The rear half of a robot's left shoulder cover swings with the arm, from 10° inward to 130° out, about a fore-and-aft axis through the shoulder's centre, the datum. It is held on the arm's hanger, whose rear face lies 56 mm behind the centre, with two M3 threads 16 mm either side and 50 mm below. The front half of the cover meets it 14 mm behind the centre, at screw points 42.5 mm either side and 80 mm below. From about 70 to 20 mm below, their joint sweeps back to 36 mm behind the centre, and it stays there above. Inside, a fixed cowl reaches 50 mm behind the centre and must not be touched in the swing. Nor must the roll drive, which works the swing and stands still round its axis, 92 mm across with its bracket. The upper arm, about 100 mm across, begins 110 mm below and turns under the cover. Expect light knocks indoors. It is a visible part, 50 a year.

The cowl stands still while this cover sweeps past it, so the upper part can only be a cheek outside the cowl. Its inner face lies up to 59.5 mm behind the centre, clear of the hanger's 56 mm. Only its rim turns in to 51 mm, and leaves the cowl 1 mm. Between the cheeks the cover is open. Lower down it closes to a half ring that ends 1 mm above the turning upper arm.

PA12 powder printing suits this shape and 50 a year. The wall is 2.5 mm thick, and the part is painted.

The skin passes only about 5 mm behind the hanger's face at the screws. Their floors are therefore 2 mm thick, and a 3 mm high M3 head ends level with the skin. Two 9 mm lugs, webbed to the flanks, meet the front half. Their screws also go in from behind, so the front of the shoulder shows none.

The model, in build123d:

```python
"""Shoulder back left."""

import math
from bisect import bisect
from functools import cache
from itertools import accumulate
from build123d import *

SHOULDER_ROLL_Y = 45
WALL = 2.5
SHOULDER_SKIN = [(-109, 50, -52, 54, 2.3, 2.6, 0, 0), (-85, 50, -51, 57, 2.4, 3.2, 0, 0), (-58, 50, -51, 61, 2.6, 4.6, 0, -1), (-38, 55, -55, 62, 3.2, 4.6, 0, -5),
                 (-16, 64, -63, 62, 4.6, 4.6, 0, -12), (10, 65, -65, 62, 5, 5, 0, -13), (26, 62, -63, 62, 5, 5, 0, -17), (37, 56, -59, 60, 5, 5, 0, -23), (44, 47, -52, 54, 5, 5, 0, -32)]
CLEAR = {2: 2.4, 2.5: 2.9, 3: 3.4, 4: 4.5, 5: 5.5, 6: 6.6, 8: 9}
FAR = 600  # reaches through any piece
CENTRE = [(0, 0)]
ADD, CUT, KEEP = Mode.ADD, Mode.SUBTRACT, Mode.INTERSECT


def across(axis, at):
    """The sketch plane square to an axis. It is drawn in (y, z), (x, z) or (x, y)."""
    return {"x": Plane.YZ.offset(at), "y": Plane.XZ.offset(-at), "z": Plane.XY.offset(at)}[axis]


def spot(axis, at, point):
    k = "xyz".index(axis)
    return Vector(*point[:k], at, *point[k:2])


def along(axis, length=1):
    return Vector(*(length * (axis == a) for a in "xyz"))


def both(half):
    """An outline or pattern that is symmetric about its second axis, from its right half."""
    return [*half, *((-p[0], *p[1:]) for p in reversed(half) if p[0])]


def box(u0, u1, v0, v1, radius=0):
    return [(u0, v0, radius), (u1, v0, radius), (u1, v1, radius), (u0, v1, radius)]


def closed(bends):
    """A face from (start, middle, end) of each bend, joined by straight lines."""
    with BuildSketch() as sketch:
        with BuildLine():
            for (start, middle, end), following in zip(bends, bends[1:] + bends[:1]):
                if (start - end).length > 1e-6:
                    ThreePointArc(start, middle, end)
                if (end - following[0]).length > 1e-6:
                    Line(end, following[0])
        make_face()
    return sketch.sketch


def rounded(corners):
    """A polygon of corners (u, v), or (u, v, radius) where they are rounded."""
    bends = []
    for before, corner, after in zip(corners[-1:] + corners[:-1], corners, corners[1:] + corners[:1]):
        point, radius = Vector(*corner[:2]), corner[2] if len(corner) > 2 else 0
        back, on = (Vector(*before[:2]) - point).normalized(), (Vector(*after[:2]) - point).normalized()
        half = math.radians(back.get_angle(on)) / 2
        reach = radius / math.tan(half)
        bends.append((point + back * reach, point + (back + on).normalized() * (radius / math.sin(half) - radius) if radius else point, point + on * reach))
    return closed(bends)


def wrapped(circles):
    """The outline that runs anticlockwise round circles (u, v, radius). It passes inside those of negative radius."""
    ways = [math.atan2(b[1] - a[1], b[0] - a[0]) - math.acos((a[2] - b[2]) / math.dist(a[:2], b[:2])) for a, b in zip(circles, circles[1:] + circles[:1])]
    bends = []
    for (u, v, radius), first, last in zip(circles, ways[-1:] + ways[:-1], ways):
        turn = (last - first) % math.tau if radius > 0 else -((first - last) % math.tau)
        bends.append(tuple(Vector(u + radius * math.cos(first + turn * k), v + radius * math.sin(first + turn * k)) for k in (0, 0.5, 1)))
    return closed(bends)


def pad(axis, start, end, outline, mode=ADD):
    """Extrudes an outline (corners or a sketch) along an axis."""
    sketch = rounded(outline) if isinstance(outline, list) else outline
    return extrude(sketch.moved(Location(across(axis, start))), amount=abs(end - start), dir=along(axis, math.copysign(1, end - start)), mode=mode)


def pocket(axis, start, end, outline):
    pad(axis, start, end, outline, CUT)


def turned(profile, axis="z", at=0, points=CENTRE, way=1, mode=ADD):
    """Revolves a half section of (radius, height) about the axis through each point."""
    solid = Solid.revolve(rounded(profile).face().moved(Location(Plane.XZ)), 360, Axis.Z)
    add([solid.moved(Location(Plane(spot(axis, at, p), z_dir=along(axis, way)))) for p in points], mode=mode)


def boss(axis, start, end, points, d, mode=ADD):
    turned([(0, 0), (d / 2, 0), (d / 2, abs(end - start)), (0, abs(end - start))], axis, start, points, math.copysign(1, end - start), mode)


def hole(axis, mouth, floor, points, d):
    boss(axis, mouth, floor, points, d, CUT)


def handed(part, side):
    """The left piece as it is, or its mirror image."""
    if side == "left":
        return part
    with BuildPart() as right:
        add(part)
        mirror(about=Plane.YZ, mode=Mode.REPLACE)
    return right.part


def profile_run(rows):
    return [0, *accumulate(math.hypot(b[0] - a[0], max(abs(v - u) for u, v in zip(a[1:4], b[1:4]))) for a, b in zip(rows, rows[1:]))]


def evenly(rows, count):
    """Rows at even steps, on curves that pass through the given ones and never overshoot them."""
    run = profile_run(rows)
    rates = [[(v - u) / (s1 - s0) for u, v in zip(a, b)] for a, b, s0, s1 in zip(rows, rows[1:], run, run[1:])]
    slopes = [rates[0], *([2 * p * q / (p + q) if p * q > 0 else 0 for p, q in zip(a, b)] for a, b in zip(rates, rates[1:])), rates[-1]]
    out = []
    for i in range(count):
        s = run[-1] * i / (count - 1)
        k = min(bisect(run, s), len(run) - 1) - 1
        h = run[k + 1] - run[k]
        t = (s - run[k]) / h
        out.append([(1 + 2 * t) * (1 - t) ** 2 * a + t * (1 - t) ** 2 * h * p + t * t * (3 - 2 * t) * b + t * t * (t - 1) * h * q
                    for a, b, p, q in zip(rows[k], rows[k + 1], slopes[k], slopes[k + 1])])
    return out


def shrunk(rows, wall, shut):
    """The rows a wall's thickness further in. They stop short of a shut end and run past an open one."""
    low, high = rows[0][0] + wall * ("bottom" in shut), rows[-1][0] - wall * ("top" in shut)
    out = []
    for row in [r for r in rows if low <= r[0] <= high]:
        near = [(r, math.sqrt(wall ** 2 - (r[0] - row[0]) ** 2)) for r in rows if abs(r[0] - row[0]) < wall]
        right, left = (min(r[1] + way * sum(r[7:]) - w for r, w in near) for way in (1, -1))
        out.append([row[0], (right + left) / 2, max(r[2] + w for r, w in near), min(r[3] - w for r, w in near), *row[4:7], (right - left) / 2])
    out = [r for r in out if r[1] > 2 and r[3] - r[2] > 4]
    out[0][0] -= 0.4 * wall * ("bottom" not in shut)
    out[-1][0] += 0.4 * wall * ("top" not in shut)
    return out


def section(z, half, front, back, full_front, full_back, crown, aside=0, count=16):
    """A closed outline of two splines, which meet on a diagonal."""
    middle, depth = (front + back) / 2, (back - front) / 2

    def point(angle):
        c, s = math.cos(angle), math.sin(angle)
        power, reach = (full_back, depth) if s > 0 else (full_front, depth + crown)
        r = (abs(c) ** power + abs(s) ** power) ** (-1 / power)
        y = reach * r * s
        if s < 0:  # the crown is pressed flat, which leaves a crease on each side
            over = lambda v: (v + math.hypot(v, crown / 4)) / 2
            y += crown * over(-y - depth + crown / 3) / (over(crown * 4 / 3) or 1) * abs(s)
        return Vector(aside + half * r * c, middle + y, z)

    edges, step = [], math.pi / count
    for start in (math.pi / 8, math.pi * 9 / 8):
        ways = [(point(a + 1e-4) - point(a - 1e-4)) * (step / 2e-4) for a in (start, start + math.pi)]
        edges.append(Edge.make_spline([point(start + k * step) for k in range(count + 1)], ways, parameters=list(range(count + 1)), scale=False))
    return Wire(edges)


def skin(rows, wall=0, shut=(), span=None):
    """The smooth solid through the rows or, with a wall, the room inside it. A span keeps it between two heights."""
    fine = evenly(rows, round(profile_run(rows)[-1] * 2))
    if span:
        fine = [r for r in fine if span[0] <= r[0] <= span[1]]
    if wall:
        fine = shrunk(fine, wall, shut)
    count = min(max(round(profile_run(fine)[-1] / 14), 12), 34)
    return Solid.make_loft([section(*row) for row in evenly(fine, count)])


TAPPING_PILOT = 2.3
POST = 9


def shell(rows, shut=(), span=None, posts=(), lugs=()):
    """Adds a skin and hollows it. Posts (axis, start, end, points) stand on its inside, and lugs are posts with a web to the flank."""
    add(skin(rows, span=span))
    add(room_in(rows, shut, span, posts, lugs), mode=CUT)


def room_in(rows, shut=(), span=None, posts=(), lugs=(), wall=WALL):
    with BuildPart() as room:
        add(skin(rows, wall, shut, span))
        for axis, start, end, points in posts:
            hole(axis, start, end, points, POST)
        for axis, start, end, points in lugs:
            for x, v in points:
                pocket(axis, start, end, wrapped([(x, v, POST / 2), (x + math.copysign(40, x), v, POST / 2)]))
    return room.part


def screw_well(axis, face, way, points, floor=3, reach=80):
    """A screw's way in from outside, down to the floor that it draws against a face."""
    hole(axis, face + way * floor, face + way * reach, points, 6.4)
    hole(axis, face - way, face + way * floor, points, CLEAR[3])


def pilot_holes(axis, face, way, points, depth=11):
    hole(axis, face - way, face + way * depth, points, TAPPING_PILOT)


CHEEK_Y, CAP_EDGE = (-51, 51), -47  # the cowl and the roll drive lie between the cheeks of the cover's two halves; the cheeks' edge toward the body
HANGER_Y = SHOULDER_ROLL_Y + 11
SHOULDER_POSTS, SHOULDER_LUGS, SHOULDER_SPLIT_Y = both([(16, -50)]), both([(42.5, -80)]), 14


@cache
def shoulder():
    front, back = CHEEK_Y
    with BuildPart() as cover:
        shell(SHOULDER_SKIN, ("top",), posts=[("y", HANGER_Y, 70, SHOULDER_POSTS)], lugs=[("y", SHOULDER_SPLIT_Y - 15, SHOULDER_SPLIT_Y + 16, SHOULDER_LUGS)])
        pocket("y", -FAR, FAR, [(-100, 60), (-30, 60), (-30, 44.5), (CAP_EDGE, 42, 12), (CAP_EDGE, -30, 20), (-60, -62), (-100, -62)])
        pocket("y", front, back, [(-41, 60), (-41, -62, 8), (-90, -70), (-90, 60)])
        pocket("x", -FAR, FAR, box(front, back, 4, 80, 3))  # the roll drive shows between the cheeks
    return cover.part


@cache
def shoulder_part(front):
    with BuildPart() as cover:
        add(shoulder())
        pad("x", -FAR, FAR, [(-80, -120), (SHOULDER_SPLIT_Y, -120), (SHOULDER_SPLIT_Y, -60, 30), (36, -30, 30), (36, 70), (-80, 70)], KEEP if front else CUT)
        if front:
            pilot_holes("y", SHOULDER_SPLIT_Y, -1, SHOULDER_LUGS)
        else:
            screw_well("y", SHOULDER_SPLIT_Y, 1, SHOULDER_LUGS)
            screw_well("y", HANGER_Y, 1, SHOULDER_POSTS, 2)
    return cover.part


side = "left"

result = handed(shoulder_part(False), side)
```
